- Closes the filler neck of a chiller's water tank; opened by hand, often with wet fingers.
- Datum: centre of the neck's top rim; depths measured down along the neck, mm.
- Neck: outside thread 52 x 4, 12 long, bore 45, flat rim.
- A flat rubber ring, 51.5 outside, 40 inside and 2 thick, seals on the rim when squeezed 10 to 25%. It must stay with this part when the neck is open.
- The console round the neck lies 23.8 down, with a seal up to 21.8. A wall 78 in diameter rises 5 from the console.
- The tank must stay at room pressure as its water warms and cools.
- Water or 20% glycol, 10 to 60 °C.
- 1,500 a year.

Glycol, warm water and a coarse thread point to PP, injection moulded with an unscrewing core. The 4 mm pitch over 12 of thread opens in three turns.

The body is 59 across and 25 high and ends 1 above the seal round the neck. Twenty-four small ribs give wet fingers a grip. Over them it measures about 60, which leaves 9 to the wall for fingertips.

The top is dished 8 deep. Inside, the dish forms a plug 41 across at its root. The rubber ring, 40 inside, stretches over this plug and stays there, and the plug enters the 45 bore with 2 to spare. The dish keeps roof and plug at a nearly even wall of 2.5 to 2.8, where a solid plug would sink.

Screwed down, the ring is pressed by 0.3, or 15%. A 1.2 hole through the centre lets the tank breathe and loses little water by evaporation.

The model, in CadQuery:

```python
"""Cap. The origin is the centre of its open end, 20.8 below the neck's rim when screwed down; z points up, out of the neck."""

import cadquery as cq

WALL = 2.5
DRAFT = 1
NECK_D = 52
CAP_D = 59
CAP_H = 25
CAP_RIBS = 24
BREATHER = 1.2


def cap_hollow():
    roof, r = CAP_H - WALL, NECK_D / 2
    return (
        cq.Workplane("XZ")
        .polyline([(0, 0), (r + 0.7, 0), (r + 0.4, 8), (r, 9), (r, roof), (20.5, roof), (19.5, roof - 8), (0, roof - 8)])
        .close()
        .revolve(360, (0, 0, 0), (0, 1, 0))
    )


body = (
    cq.Workplane("XZ")
    .polyline([(0, 0), (CAP_D / 2, 0), (CAP_D / 2 - 0.5, CAP_H), (18, CAP_H), (17, CAP_H - 8), (0, CAP_H - 8)])
    .close()
    .revolve(360, (0, 0, 0), (0, 1, 0))
    .edges("%CIRCLE")
    .filter(lambda e: e.Center().z > 1)
    .fillet(1.2)
)

rib_profiles = (
    cq.Sketch()
    .parray(CAP_D / 2 - 0.6, 0, 360, CAP_RIBS)
    .rect(2.4, 3.2)
    .reset()
    .vertices()
    .fillet(0.7)
)
ribs = cq.Workplane("XY").placeSketch(rib_profiles).extrude(CAP_H - 2, taper=DRAFT)

# keeps the tank at room pressure
breather = cq.Workplane("XY").circle(BREATHER / 2).extrude(CAP_H)

cap = body.union(ribs).cut(cap_hollow()).cut(breather)

result = cap
```
